Design the first compound gear of a micro servo, free on a greased 0.6 mm steel pin, at about 6,000 rpm and 1.2 N mm at stall. Heights run from the pad that it stands on: a nylon pinion of 11 teeth, tip radius 1.03 mm, drives it from 0.7 to 1.8 mm at 3.15 mm centres, and on the opposite side it drives a 45-tooth wheel, tip radius 3.51 mm, from 0 to 0.7 mm at 4.15 mm centres, both of module 0.15 and 25 degrees. The ratios are 2.8 and 4.5, a fixed boss lies above it at 1.75 mm, it is fitted from above after the 45-tooth wheel, and 500,000 are needed a year.

The wheel that it drives lies lowest, so this gear is upside down compared with the usual: a 10-tooth pinion below and a 31-tooth wheel on top. The pinion is 0.85 mm tall, which lifts the upper wheel 0.15 mm clear of the 45-tooth one. Total height is 1.65 mm, with 0.1 mm of end play under the boss.

Acetal runs well in grease on steel and keeps its size in damp air. The output tooth force is 1.2 / 0.75 = 1.6 N, light enough for the fine module. Long teeth keep more of them in contact.

The bore is 0.62 mm, formed on a ground core pin. The lower tooth ends are chamfered, since they have to drop into the wheel already in place. Three pin gates fill the gear evenly. They sit in wells 1 mm across and 0.2 mm deep in the top face, so that their torn stubs don't rub on the boss.

The part in build123d (millimetres):

```python
"""Gear 1. Its pinion hangs under its wheel."""

import math
from build123d import *

LEAD_IN = 0.1
DECK_TOP = 11.8
MESHES = [(0.15, 11, 31, 0.4), (0.15, 10, 45, 0.4), (0.25, 9, 26, 0.6), (0.25, 10, 25, 0.55), (0.3, 9, 20, 0.45)]
CENTRES = [3.15, 4.15, 4.5, 4.5, 4.5]  # one mould insert forms the seats of all four axes, and holds these to 0.02
CENTRE_PLAY = 0.02  # by which each pair stands further apart than its tight mesh
PRESSURE_ANGLE = 25  # for broad roots
PINION_ADDENDA, WHEEL_ADDENDA, ROOT_CLEARANCE = [0.95, 0.92, 0.85, 0.9, 0.85], [1.2, 1.25, 1.1, 1.05, 1.12], 0.2
BORE_PLAY = 0.02  # bores are formed on ground core pins, and run greased on ground shafts
GEAR_GAP = 0.15
GATES, GATE_WELL_D, GATE_WELL_DEPTH, GATE_WELL_DRAFT = 3, 1, 0.2, 10
SMALL_GATE_RING_R = 1.3


def involute(angle):
    return math.tan(angle) - angle


def wheel_shift(mesh):
    """The profile shift at which that wheel would mesh without backlash, CENTRE_PLAY nearer to its pinion."""
    module, small, large, shift = MESHES[mesh]
    alpha, mean = math.radians(PRESSURE_ANGLE), (small + large) / 2
    working = math.acos(module * mean * math.cos(alpha) / (CENTRES[mesh] - CENTRE_PLAY))
    return mean * (involute(working) - involute(alpha)) / math.tan(alpha) - shift


PINION_TIPS = [module * (teeth / 2 + shift + PINION_ADDENDA[mesh]) for mesh, (module, teeth, _, shift) in enumerate(MESHES)]
WHEEL_TIPS = [module * (teeth / 2 + wheel_shift(mesh) + WHEEL_ADDENDA[mesh]) for mesh, (module, _, teeth, _) in enumerate(MESHES)]
SMALL_PIN_D = 0.6
FACE_WIDTHS = [0.8, 0.7, 0.9, 1.85, 3.4]
PAD_HEIGHT = 0.1  # of the thrust pads on which the gears stand
GEAR_1_Z = WHEEL_2_Z = DECK_TOP + PAD_HEIGHT
WHEEL_1_Z = WHEEL_3_Z = WHEEL_2_Z + FACE_WIDTHS[1] + GEAR_GAP


def level(z):
    return Plane.XY.offset(z)


def toothed(module, teeth, shift, tip, working, tooth_at):
    """An involute spur outline between the radii working and tip, with rounded roots, and the middle of one tooth at the angle tooth_at."""
    alpha = math.radians(PRESSURE_ANGLE)
    base = module * teeth / 2 * math.cos(alpha)
    root, start = working - ROOT_CLEARANCE * module, max(base, working)

    def half_tooth(r):
        thickness = math.pi / 2 + 2 * shift * math.tan(alpha)
        return math.degrees(thickness / teeth + involute(alpha) - involute(math.acos(min(base / r, 1))))

    def point(r, angle):
        return r * math.cos(math.radians(angle)), r * math.sin(math.radians(angle))

    pitch = 360 / teeth
    with BuildLine() as tooth:
        for side in (-1, 1):
            ThreePointArc(*[point(r, side * half_tooth(r)) for r in (start, (start + tip) / 2, tip)])
            if start > working:
                Line(*[point(r, side * half_tooth(r)) for r in (working, start)])
        ThreePointArc(*[point(tip, side * half_tooth(tip)) for side in (-1, 0, 1)])
        ThreePointArc(point(working, half_tooth(working)), point(root, pitch / 2), point(working, pitch - half_tooth(working)))
    return Face(Wire([edge.rotate(Axis.Z, tooth_at + k * pitch) for k in range(teeth) for edge in tooth.edges()]))


def pinion(mesh, facing):
    """The pinion of that mesh, with a tooth toward its wheel."""
    module, teeth, _, shift = MESHES[mesh]
    return toothed(module, teeth, shift, PINION_TIPS[mesh], CENTRES[mesh] - CENTRE_PLAY - WHEEL_TIPS[mesh], facing)


def wheel(mesh, facing):
    """The wheel of that mesh, with a gap toward its pinion."""
    module, _, teeth, _ = MESHES[mesh]
    return toothed(module, teeth, wheel_shift(mesh), WHEEL_TIPS[mesh], CENTRES[mesh] - CENTRE_PLAY - PINION_TIPS[mesh], facing + 180 / teeth)


def tooth_chamfer(mesh, tip, z, side):
    """The ring that takes the corners off those teeth where they end at height z, facing up (side 1) or down (-1)."""
    module = MESHES[mesh][0]
    with BuildPart() as ring:
        with BuildSketch(Plane.XZ):
            Polygon((tip - module, z), (tip + module, z - side * module), (tip + module, z), align=None)
        revolve(axis=Axis.Z)
    return ring.part


def bore(d, depth, lead_in=LEAD_IN, slope=0):
    """The room of a hole that rises from z = 0, with a lead-in at its mouth; d holds at the mouth, and slope is its draft."""
    with BuildPart() as hole:
        with BuildSketch(Plane.XZ):
            Polygon((0, 0), (d / 2 + lead_in, 0), (d / 2, lead_in), (d / 2 - slope * (depth - lead_in), depth), (0, depth), align=None)
        revolve(axis=Axis.Z)
    return hole.part


def gate_wells(ring_r, z, side):
    """The room of the gates' wells in a wheel's face at height z, which looks up (side 1) or down (-1)."""
    with BuildPart() as wells:
        with BuildSketch(level(z)):
            with PolarLocations(ring_r, GATES):
                Circle(GATE_WELL_D / 2)
        extrude(amount=-side * GATE_WELL_DEPTH, taper=GATE_WELL_DRAFT)
    return wells.part


def compound_gear(layers, bore_d, lead_in, chamfered, wells=None):
    """Toothed layers (outline, height of its top) from z = 0 upward, on one bore with a lead-in at its foot; chamfered eases the pinion into mesh."""
    with BuildPart() as gear:
        z = 0
        for outline, top in layers:
            with BuildSketch(level(z)):
                add(outline)
            extrude(amount=top - z)
            z = top
        add(bore(bore_d, z, lead_in), mode=Mode.SUBTRACT)
        add(chamfered, mode=Mode.SUBTRACT)
        if wells:
            add(wells, mode=Mode.SUBTRACT)
    return gear.part


shoulder = WHEEL_1_Z - GEAR_1_Z
height = shoulder + FACE_WIDTHS[0]
layers = [(pinion(1, 0), shoulder), (wheel(0, 180), height)]

result = compound_gear(layers, SMALL_PIN_D + BORE_PLAY, LEAD_IN, tooth_chamfer(1, PINION_TIPS[1], 0, -1), gate_wells(SMALL_GATE_RING_R, height, 1))
```
